The drive wheels of an indoor robot have an open hub, 96 mm across, with the wheel's fixing screws inside. It needs a cover that keeps out dirt and fingers.

1. The rim offers a round recess, 130.6 mm in diameter and 3 mm deep, flush with the wheel's outer face.
2. Twelve M4 threads lie in the recess on a 110 mm circle.
3. Nothing may stand more than 5 mm beyond the wheel's face, screw heads included.
4. It carries no drive load, but gets kicked and brushes door frames.
5. It comes off with a hand tool whenever the wheel is changed.
6. 240 a year, with no money for a press tool.

With no press tool, the cap is turned from a slice of 6061 bar, drilled and powder-coated. Aluminium keeps it light and takes knocks without cracking.

The edge is 130 mm across and 3 mm thick: it drops into the recess with 0.3 mm all round and lies flush with the wheel. Its outer corner is broken by 0.5 mm.

Inside the screw circle the face rises to 5 mm, over a short slope from 93 to 89 mm. The middle, which spans the open hub and takes the kicks, is therefore the thickest part. It stands 2 mm beyond the wheel, and low button heads about as much, so both stay within the 5 mm.

Twelve 4.5 mm clearance holes match the rim's threads. The slope starts at 93 mm, well inside the 110 mm circle, so the screw heads sit on flat metal.

CAD program (CadQuery, mm):

```python
"""Hub cap."""

import cadquery as cq

CLEAR = {3: 3.4, 4: 4.5, 5: 5.5, 6: 6.6, 8: 9, 10: 11, 12: 13.5}  # clearance holes, ISO 273 medium
HUB_CAP_D, HUB_CAP_PCD, HUB_CAP_T = 130, 110, 3


def turned(outline):
    """A solid of revolution about z from (diameter, z) points."""
    return (
        cq.Workplane("XZ")
        .polyline([(d / 2, z) for d, z in outline])
        .close()
        .revolve(360, (0, 0), (0, 1))
    )


HUB_CAP = [(0, 0), (HUB_CAP_D, 0), (HUB_CAP_D, HUB_CAP_T - 0.5), (HUB_CAP_D - 1, HUB_CAP_T), (93, HUB_CAP_T), (89, HUB_CAP_T + 2), (0, HUB_CAP_T + 2)]

holes = (
    cq.Workplane("XY")
    .polarArray(HUB_CAP_PCD / 2, 0, 360, 12)
    .circle(CLEAR[4] / 2)
    .extrude(HUB_CAP_T + 2)
)

result = turned(HUB_CAP).cut(holes)
```
